In an air-driven shear, this part carries a flat fork on the end of a cylinder's rod. Heights are from the rod's tip with the piston home.
- Rod: M5 x 0.8, with 12 mm of thread. It can turn in its cylinder. A 2.5 mm thick nut locks this part from below.
- Fork: plate 4.6 to 5.8 mm thick, with its underside at 2.3 mm. Its rear face must lie 2.5 mm behind the rod's axis, whatever its thickness.
- The fork has a 3.4 mm hole on the axis, 3.5 mm above its underside, and must be adjustable by a small turn before it is fixed.
- The part slides through a 10.5 mm bore.
- Load: 124 N of push, and up to 30 N sideways.
- Dry indoor air. We need 1,200 a year.

The bore allows a round part of 10 mm, so I turn it from bright free-cutting bar, drill and tap it, and mill the upper end in one set-up. Zinc plating is enough indoors.

The lower end takes 6.5 mm of the rod in an M5 thread and leaves room for the locking nut. At 8.8 mm from the foot, the mill cuts a step. The fork stands on it, so the 124 N goes through a flat face and not through a screw.

Behind the step an ear 6.5 mm high remains. Its face lies 2.5 mm behind the axis and locates the fork's rear face, so any extra plate thickness goes to the front. An M3 hole through the ear takes the fork's screw. The fork's 3.4 mm hole lets it shift 0.2 mm to either side before the screw is tightened. Seated on the step and against the ear, it can't turn on this part; for the small turn, the rod, this part and the fork turn together in the cylinder.

The part in OpenSCAD (millimetres):

```openscad
// Rod end. z = 0 is its foot, 6.5 mm below the rod's tip; the ear is at the back, toward +Y.

$fn = 96;
eps = 0.01;

M3 = [3, 0.5];
M5 = [5, 0.8];
BLOCK_H = 15.5;
TONGUE_H = 8;  // the tongue is the top of the block that this part slides through
MOUTH = 0.3;  // chamfers at the foot: outside and at the M5 hole
BODY_L = 32.5;
ROD_OUT = 14;
FORK_T = 5;
FORK_LIFT = 0.3;  // above the tongue when the piston is home
FORK_SCREW_AT = 3.5;
ROD_END_D = 10;
ROD_END_GRIP = 6.5;  // it goes 6.5 onto the rod
ROD_END_TAP = 8.3;
EAR_H = 6.5;
// Heights above the cylinder's rear face; only STEP_H is from this part's foot
BLOCK_Z = 25;
SHOULDER_Z = BLOCK_Z + BLOCK_H;
FORK_Z = SHOULDER_Z + TONGUE_H + FORK_LIFT;
ROD_TOP = BODY_L + ROD_OUT;
ROD_END_Z = ROD_TOP - ROD_END_GRIP;
STEP_H = FORK_Z - ROD_END_Z;

// Diameter of the tap drill.
function core(thread) = thread[0] - thread[1];

// A solid of revolution between two half sections, each of [radius, height] from the foot upward.
module turned_solid(outside, inside) {
    rotate_extrude()
        polygon(concat(outside, [for (i = [len(inside) - 1 : -1 : 0]) inside[i]]));
}

// The M5 hole from the foot: countersunk mouth, thread, and the tap drill through to the step.
module rod_hole() {
    translate([0, 0, -eps]) {
        cylinder(h = MOUTH + eps, r1 = M5[0] / 2 + MOUTH + eps, r2 = M5[0] / 2);
        cylinder(h = ROD_END_TAP + eps, d = M5[0]);
        cylinder(h = STEP_H + 2 * eps, d = core(M5));
    }
}

ROD_END_OUTSIDE = [
    [ROD_END_D / 2 - MOUTH, 0],
    [ROD_END_D / 2, MOUTH],
    [ROD_END_D / 2, STEP_H + EAR_H]
];

difference() {
    turned_solid(ROD_END_OUTSIDE, [[0, 0], [0, STEP_H + EAR_H]]);

    // room for the fork, in front of the ear
    translate([-ROD_END_D, FORK_T / 2 - ROD_END_D, STEP_H])
        cube([2 * ROD_END_D, ROD_END_D, EAR_H + eps]);

    rod_hole();

    // fork screw, through the ear
    translate([0, FORK_T / 2 - eps, STEP_H + FORK_SCREW_AT])
        rotate([-90, 0, 0])
            cylinder(h = ROD_END_D / 2, d = M3[0]);
}
```
